Seven upright fins carry the rear bumper of a small wooden car. They stand on the lower end of a leg that slopes down to the rear axle at 42°.

Datum: the rear axle. u runs up the slope, v square to it; x to the rear, z up.
- Leg: two plates, 3 mm thick, with inner faces at v = ±15. They end at u = −24, and at each fin have a 2.9 mm slot down to u = −18.5.
- Bumper plate: level, 3 mm thick, z = 1 to 4. It is pushed on from the rear, with slots from x = 28 to 34. Its own rear edge is at x = 46 or beyond, and the fin stays inside that.
- Floor: 55 mm below the axle; keep 15 mm free.
- Bumps of 0.15 J on the bumper plate.
- No glue; 70,000 a year, indoors.

The fin has to grip two sloping plates and a level one, all by hand. Cross laps do that: each piece is slotted part of the way, and they slide into each other. Two slots in the fin take the leg's plates. Between them a tongue reaches 10.5 mm into the leg and fits its 30 mm opening, so the fin cannot rock.

A third slot, open to the rear, runs from x = 34 to 43 and receives the bumper plate. A bump from behind drives the plate deeper into its slots, toward the leg, and does not pull it off.

The lower edge slopes up on both sides of its lowest point, which is 35.2 mm under the axle and so almost 20 mm above the floor. A window of 12 × 24 mm takes weight out of the middle. The fin is laser-cut from 3 mm plywood. Its slots are 2.9 mm wide, and three of the four corners that must find the leg's plates have small lead-ins; the upper slot's outer corner is left sharp. It meets its plate 1 mm before the tongue does and can catch there, so it must get the same 0.5 mm chamfer.

The model, in FreeCAD:

```python
"""Tail fin, in side view: x to the rear, y up (the brief's z). The origin is on the floor, midway between the axles; the rear axle is at (102, 55)."""

import math
import FreeCAD as App
import Part
from FreeCAD import Vector

T = 3  # plywood
FIT = 0.1  # slots are so much smaller than their tabs; T and the kerf are set to each batch of sheet
LEAD_IN = 0.5  # chamfer on the corners of tabs and the mouths of slots
REAR = 1
WHEEL_R = 55
AXLE_X = 102
SLOPE = 42
LEG_V = 15  # inside of the top and bottom plates
FIN_LAP = -18.5
TAIL_FIN_WINDOW = ((-37, -25), (-7, 17))
FIN_CHIN = [(-44, -4), (-27, -23), (-11, -23)]
TAIL_Z = 59
TAIL_LAP = 136
TAIL_FIN_ROOT = -12.5
TAIL_FIN_Z = 66
TAIL_FIN_X = (129, 145)


def ply(start):
    """The span that a sheet fills."""
    return (start, start + T)


def tight(span):
    return (min(span) + FIT / 2, max(span) - FIT / 2)


def outline(*points):
    """A plate with these corners."""
    corners = [Vector(x, y, 0) for x, y in points]
    return Part.Face(Part.makePolygon(corners + corners[:1])).extrude(Vector(0, 0, T))


def lead_in(plate, *spots):
    """Chamfers the plate's corners at these spots."""
    middles = [Vector(x, y, T / 2) for x, y in spots]
    corners = [e for e in plate.Edges if any(e.CenterOfMass.distanceToPoint(m) < FIT for m in middles)]
    return plate.makeChamfer(LEAD_IN, corners)


def lap(plate, xs, ys):
    """An open slot with a flared mouth, at the second x."""
    slot = Part.makeBox(xs[1] - xs[0], ys[1] - ys[0], T, Vector(xs[0], ys[0], 0))
    return lead_in(plate.cut(slot), (xs[1], ys[0]), (xs[1], ys[1]))


def polar(radius, angle):
    return (radius * math.cos(math.radians(angle)), radius * math.sin(math.radians(angle)))


def leg(u, v, end):
    """A point of a leg, as x and z of the car."""
    c, s = polar(1, SLOPE)
    return (end * (AXLE_X - u * c + v * s), WHEEL_R + u * s + v * c)


def leg_notch(plate, us, vs, end):
    return plate.cut(outline(*[leg(u, v, end) for u, v in ((us[0], vs[0]), (us[1], vs[0]), (us[1], vs[1]), (us[0], vs[1]))]))


def fin_outline(end, root, *crest):
    """A fin straddles both plates of its leg."""
    inside, outside = tight(ply(LEG_V))
    jaw = [(FIN_LAP, outside), (FIN_LAP, inside), (FIN_LAP + 5, inside)]
    grip = [(FIN_CHIN[-1][0], -outside), *[(u, -v) for u, v in jaw], *jaw[::-1], (root, outside)]
    plate = outline(*crest, *[leg(u, v, end) for u, v in FIN_CHIN + grip])
    return lead_in(plate, leg(*grip[0], end), leg(*jaw[-1], end), leg(jaw[-1][0], -inside, end))


a, b = TAIL_FIN_X
fin = fin_outline(REAR, TAIL_FIN_ROOT, (a, TAIL_FIN_Z), (b, TAIL_FIN_Z), (b, TAIL_Z - 14))
fin = lap(fin, (TAIL_LAP, b), tight(ply(TAIL_Z - T)))
fin = leg_notch(fin, *TAIL_FIN_WINDOW, REAR)

result = fin
Part.show(result)
```
